For the right leg of a toy robot, design the front half of the shin shell, 50,000 a year. From the knee axis above the boot's middle (x outward, y up, z forward, seam at z = 0), the thigh needs free room from x = -21.7 to 10.8, down to y = -10.5 and forward to z = 19.6, on a 2.5 mm pin that ends at x = -25.4 and 13.6 and carries up to 135 N; the rear half brings screw sleeves at (-20.6, -16), (13.8, -16) and (0, -32), the last through a 19 x 12 mm tower of the boot that enters from below inside a 35.4 mm collar with its top at y = -39. A knee guard with two screw bosses at x = -8.5 and 1.5, y = -14, z = 21.5 goes on the front, and side covers with a 4.6 mm post and an 8 x 1.4 mm key sit in the seam at (24.2, -29), facing outward and 8.6° up, and at (-28.4, -29), facing straight inward.

Everything that joins thigh and boot is laid into this half before the rear one closes, so it is built as an open tray. It is moulded in ABS with a 1.8 mm wall and 25 mm deep, and all its features are drawn forward from the seam.

The knee pin lies in half bores in thick ribs on both sides of the thigh's room. The outboard bore is the shorter, 2.8 mm. Even with all 135 N there, the pressure is 135 / (2.5 x 2.8) = 19 MPa, about half of what ABS yields at.

Forward of the pin, a solid inboard rib would fill its corner about 7 x 7 mm, nearly four times the wall, so it would sink on the outside and cool slowly. It therefore has a slot 1.5 mm high and as long as the pin's seat, cored from the seam through the bore's floor to 1.9 mm under the skin; what stays round it is little over 3 mm thick. The slot opens into the thigh's room, so in the mould it is a fin on that room's core and no free blade. Under a load from above, and even with such a slot in the rear half too, the pin there bears on 2 of its 2.5 mm, but over a length of 3.7 mm, at 135 / (2 x 3.7) = 18 MPa, no more than outboard.

The outboard rib hangs from the top wall, and even in a rib 4.4 mm thick such a slot would leave the pin's seat on a web of 1.5 mm. This rib is kept thinner instead: its outer face lies at x = 14.5, which makes it 3.7 mm thick at the seam and leaves 0.8 mm to stop the pin's end. That is still twice the wall, but the pin's seat and stop need it; a faint sink may stay on top, beside the thigh.

At the bottom a rib closes round the boot's tower and holds the collar down. Three bosses meet the rear sleeves, two at z = 8 and the ankle's at z = 12; the ankle's sleeve passes through the tower and so ties the boot to the leg. The knee guard is screwed on from inside, through two wells, so no heads show in front. Half of each keyed hole for the side covers lies in the seam. A panel standing 1 mm proud and two shallow grooves dress the front.

The model, in CadQuery:

```python
"""Right shin front. It is built as the left one, with x outward, and mirrored at the end, so in the result x points inward."""

import math
import cadquery as cq


def rect(x0, x1, y0, y1):
    return [(x0, y0), (x1, y0), (x1, y1), (x0, y1)]


def lean(height, angle):
    return abs(height) * math.tan(math.radians(angle))


HIP_Z, THIGH, LEG_X = 124, 27, 40
KNEE_Z = HIP_Z - THIGH
DRAFT = 1.5
RIB_DRAFT = 0.6
PLAY = 0.2
PIVOT_PLAY = 0.1
SCREW_D, SCREW_HOLE, PILOT_D, PILOT_DEPTH = 2.3, 2.5, 1.8, 7.4  # tapping screws 2.3 x 8
BOSS_D, TUBE_D, WELL_D, FLOOR = 2 * SCREW_D, 7.2, 4.8, 1.6
KEY_W, KEY_T = 8, 1.4  # the rib that keeps a cover from turning in the seam
SEAM_W, SEAM_DEPTH = 0.8, 0.45  # panel lines
LINK_X = (18.5, 21)
KNEE_PIN = 2.5
KNEE_PIN_X = (14.6, 53.6)
SHIN_RIM = [(0, 4.4), (10, 4.6), (15, 3.8), (18.8, 0.6), (20.6, -4), (22.1, -14), (23.6, -24), (25, -33), (26.1, -38.3), (24.6, -41.8), (19, -43), (10, -42), (0, -41.2),
            (-10, -42), (-20, -43), (-27, -42), (-29.3, -38.5), (-28.7, -33), (-28.6, -23), (-28.6, -13), (-28.6, -4), (-28, 0.8), (-25.6, 3.5), (-20, 4.1), (-10, 4.2)]
SHIN_DEPTH, SHIN_FULL, SHIN_CROWN = 25, 3.4, (-2, -20, 10, 11)
SHIN_WALL, SHIN_PANEL = 1.8, [(-16, -40, 2.5), (13.4, -40, 2.5), (13.4, -30, 6.5), (-16, -30, 6.5)]
SHIN_SEAMS = [[(-28, -6), (-26.4, -3.8), (-23.4, -2)], [(19.8, -4.6), (17.6, -2.2), (14.4, -0.4)]]
KNEE_ROOM = (LINK_X[0] - PLAY - LEG_X, 50.8 - LEG_X, 19.6)  # its two sides, its reach to the front
ANKLE_Y = -32
SHIN_POSTS = [(-20.6, -16, 8), (13.8, -16, 8), (0, ANKLE_Y, 12)]
GUARD_POSTS = [(-8.5, -14, 21.5), (1.5, -14, 21.5)]
COVER_PLACES = [(24.2, -29, 8.6), (-28.4, -29, 180)]
COVER_SEAT = 2.8
COLLAR_D, COLLAR_Z = 35.4, (47.4, 58)
TOWER = rect(-9.5, 9.5, -6, 6)


def inset(points, by, mitre=False):
    """The points of a closed outline, moved inward."""
    ring = [cq.Vector(p[0], p[1]) for p in points]
    turn = math.copysign(1, sum(a.cross(b).z for a, b in zip(ring, ring[1:] + ring[:1])))
    moved = []
    for a, p, b in zip(ring[-1:] + ring, ring, ring[1:] + ring[:1]):
        n1, n2 = (cq.Vector(0, 0, turn).cross(e.normalized()) for e in (p - a, b - p))
        if mitre:
            way = (n1 + n2) * (1 / (1 + n1.dot(n2)))
        else:
            way = (n1 * (b - p).Length + n2 * (p - a).Length).normalized()
        moved.append(p + way * by)
    return moved


def smooth(points, z, like):
    """A closed curve through the points, paced like another outline."""
    steps = [0.0]
    for a, b in zip(like, like[1:] + like[:1]):
        steps.append(steps[-1] + math.dist(a, b))
    curve = cq.Edge.makeSpline([cq.Vector(p.x, p.y, z) for p in points], periodic=True, parameters=steps)
    return cq.Wire.assembleEdges([curve])


def prism(corners, z0, z1, draft=RIB_DRAFT, shrink=0):
    """The outline at z0, drawn to z1; it narrows by the draft, or widens if that is negative."""
    ends = [
        cq.Wire.makePolygon([cq.Vector(p.x, p.y, z) for p in inset(corners, by, mitre=True)], close=True)
        for z, by in ((z0, shrink), (z1, shrink + lean(z1 - z0, draft)))
    ]
    return cq.Workplane(obj=cq.Solid.makeLoft(ends, True))


def rib(corners, z, length=50):
    """A rib that ends at z and thickens toward the wall."""
    return prism(corners, z, z + length, -RIB_DRAFT)


def notch(corners, depth, shrink=0):
    """A cut from the seam to that depth."""
    return prism(corners, -2, depth, shrink=shrink - lean(2, RIB_DRAFT))


def turned(profile, at):
    """A profile of (radius, height), revolved about the upright axis through at."""
    solid = cq.Workplane("XZ").polyline(profile).close().revolve(360, (0, 0, 0), (0, 1, 0))
    return solid.rotate((0, 0, 0), (0, 0, 1), 37).translate(at)


def rod(d, start, end, way=(1, 0, 0)):
    """A round rod in the seam, along an axis through the origin."""
    plane = cq.Plane(origin=tuple(c * start for c in way), xDir=(0, 0, -1), normal=way)
    return cq.Workplane(plane).circle(d / 2).extrude(end - start)


def below(z):
    """All that lies under the height z."""
    return cq.Workplane("XY", origin=(0, 0, z)).rect(400, 400).extrude(-200)


def pillow(wall=0):
    """The shin's smooth body, that far under its skin; it starts 1 beyond the seam."""
    cx, cy, a, b = SHIN_CROWN
    wide, high = (max(abs(p[k] - c) for p in SHIN_RIM) for k, c in enumerate((cx, cy)))
    ways = [((p[0] - cx) / wide, (p[1] - cy) / high) for p in SHIN_RIM]
    crown = [cq.Vector(cx, cy) + cq.Vector(a * u, b * v) * (abs(u) ** 3 + abs(v) ** 3) ** (-1 / 3) for u, v in ways]
    run = (wide - a + high - b) / 2
    angles = [math.pi / 4 * (1 - math.cos(math.pi * k / 400)) for k in range(401)]
    fine = [(1 - math.cos(t) ** (2 / SHIN_FULL), math.sin(t) ** (2 / SHIN_FULL)) for t in angles]
    along = [0]
    for p, q in zip(fine, fine[1:]):
        along.append(along[-1] + math.hypot((q[0] - p[0]) * run, (q[1] - p[1]) * SHIN_DEPTH))
    sections = []
    for k in range(11):
        inward, up = fine[min(range(401), key=lambda i: abs(along[i] - along[-1] * k / 10))]
        height = up * (SHIN_DEPTH + 1 - wall)
        rim = inset(SHIN_RIM, wall + lean(up * SHIN_DEPTH, DRAFT))
        sections.append(smooth([p + (q - p) * inward for p, q in zip(rim, crown)], height - 1, SHIN_RIM))
    return cq.Workplane(obj=cq.Solid.makeLoft(sections))


def panel_outline(z, shrink):
    """The rounded outline of the raised panel at the height z."""
    (x0, y0, r0), _, (x1, y1, r1), _ = SHIN_PANEL
    x0, y0, x1, y1 = x0 + shrink, y0 + shrink, x1 - shrink, y1 - shrink
    r0, r1 = r0 - shrink, r1 - shrink
    return (
        cq.Workplane("XY", origin=(0, 0, z))
        .moveTo(x0 + r0, y0)
        .lineTo(x1 - r0, y0)
        .tangentArcPoint((x1, y0 + r0), relative=False)
        .lineTo(x1, y1 - r1)
        .tangentArcPoint((x1 - r1, y1), relative=False)
        .lineTo(x0 + r1, y1)
        .tangentArcPoint((x0, y1 - r1), relative=False)
        .lineTo(x0, y0 + r0)
        .tangentArcPoint((x0 + r0, y0), relative=False)
        .close()
        .val()
    )


def stroke(path, width):
    """The outline of a narrow line along the path."""
    points = [cq.Vector(*p) for p in path]
    normals = [cq.Vector(0, 0, 1).cross((q - p).normalized()) for p, q in zip(points, points[1:])]
    ways = [(a + b) * (width / 2 / (1 + a.dot(b))) for a, b in zip(normals[:1] + normals, normals + normals[-1:])]
    return [(p.x, p.y) for p in [p + w for p, w in zip(points, ways)] + [p - w for p, w in zip(points, ways)][::-1]]


def boss(x, y, z, length=50):
    r = BOSS_D / 2
    return turned([(0, 0), (r - 0.3, 0), (r, 0.3), (r + lean(length, RIB_DRAFT), length), (0, length)], (x, y, z))


def pilot(x, y, z, depth=PILOT_DEPTH):
    r, taper = PILOT_D / 2, lean(depth / 2, RIB_DRAFT)
    return turned([(0, -0.1), (r + 0.25, -0.1), (r + taper, 0.3), (r - taper, depth), (0, depth)], (x, y, z))


def tube(x, y, z, length=60):
    """The sleeve round a screw well."""
    r = TUBE_D / 2
    return turned([(0, 0), (r, 0), (r + lean(length, RIB_DRAFT), length), (0, length)], (x, y, z))


def well(x, y, z, length=60):
    r, hole = WELL_D / 2, SCREW_HOLE / 2
    return turned([(0, -0.1), (hole, -0.1), (hole, FLOOR), (r, FLOOR), (r + lean(length, RIB_DRAFT), length), (0, length)], (x, y, z))


def at_cover(k, solid):
    """Puts a solid at a cover's place in the seam, with its x outward."""
    x, y, angle = COVER_PLACES[k]
    return solid.rotate((0, 0, 0), (0, 0, 1), angle).translate((x, y, 0))


def key_hole(k, x0, x1):
    """The hole for a cover's screw boss and its key."""
    key = cq.Workplane("XY").box(x1 - x0, KEY_W + 0.3, KEY_T + 0.3).translate(((x0 + x1) / 2, 0, 0))
    return [at_cover(k, rod(BOSS_D + 0.3, x0, x1)), at_cover(k, key)]


def beside_cover(k, a0, a1, y0, y1, draft):
    """A prism from the seam, between two distances out from a cover's face."""
    if k:
        y0, y1 = -y1, -y0
    return at_cover(k, prism(rect(a0, a1, y0, y1), 0, 30, draft))


inner, outer, front = KNEE_ROOM
top = COLLAR_Z[1] - KNEE_Z
middle = pillow(SHIN_WALL / 2)

# the shell and its raised panel
shin = pillow().cut(below(0)).cut(pillow(SHIN_WALL))
panel = cq.Workplane(obj=cq.Solid.makeLoft([panel_outline(14, -0.5), panel_outline(28, -0.5 + lean(14, 4))], True))
shin = shin.union(pillow(-1).cut(below(15)).cut(pillow(0.9)).intersect(panel))
for k in (0, 1):
    shin = shin.cut(beside_cover(k, 0, 5, -7.4, 22, -RIB_DRAFT))

# ribs and bosses, ended inside the wall
features = [
    rib(rect(inner - 9, inner + 0.5, -3.6, 7), 0),
    rib(rect(outer - 0.5, outer + 3.7, -2.9, 9), 0),
    rib(rect(-13, 13, top - 6, top + SHIN_WALL), 0),
    *(beside_cover(k, -COVER_SEAT, -0.6, -5.5, 5.5, -0.5) for k in (0, 1)),
    *(boss(*post) for post in SHIN_POSTS),
    *(tube(x, y, z - FLOOR) for x, y, z in GUARD_POSTS),
]
for feature in features:
    shin = shin.union(feature.intersect(middle))

# openings for the knee, its pin, the ankle collar, the tower, the covers and the screws
openings = [
    notch(rect(inner, outer, -10.5, 12), front),
    rod(KNEE_PIN + PIVOT_PLAY, KNEE_PIN_X[0] - LEG_X - 0.1, KNEE_PIN_X[1] - LEG_X + 0.1),
    rod(COLLAR_D - 0.2, -50, top + 1, way=(0, 1, 0)).intersect(notch(rect(-25, 25, -52, top + 0.15), 25)),
    notch(rect(TOWER[0][0], TOWER[1][0], top - 1, top + 3), TOWER[2][1] + 0.05, -0.1),
    *(hole for k in (0, 1) for hole in key_hole(k, -COVER_SEAT - 0.5, 1)),
    *(pilot(*post) for post in SHIN_POSTS),
    *(well(x, y, z - FLOOR) for x, y, z in GUARD_POSTS),
]
for opening in openings:
    shin = shin.cut(opening)

# It cores the front's inboard knee rib through the floor of the pin's half bore, and opens into the thigh's room.
knee_slot = notch(rect(KNEE_PIN_X[0] - LEG_X, inner + 1, -0.75, 0.75), front).intersect(pillow(SHIN_WALL + 0.1))
shin = shin.cut(knee_slot)

floor = pillow().translate((0, 0, -SEAM_DEPTH))  # sunk along the pull, so that no fin stands on the steep flank
for path in SHIN_SEAMS:
    shin = shin.cut(prism(stroke(path, SEAM_W), 8, 30, -RIB_DRAFT, 0.08).cut(floor))

result = shin.mirror("YZ")
```
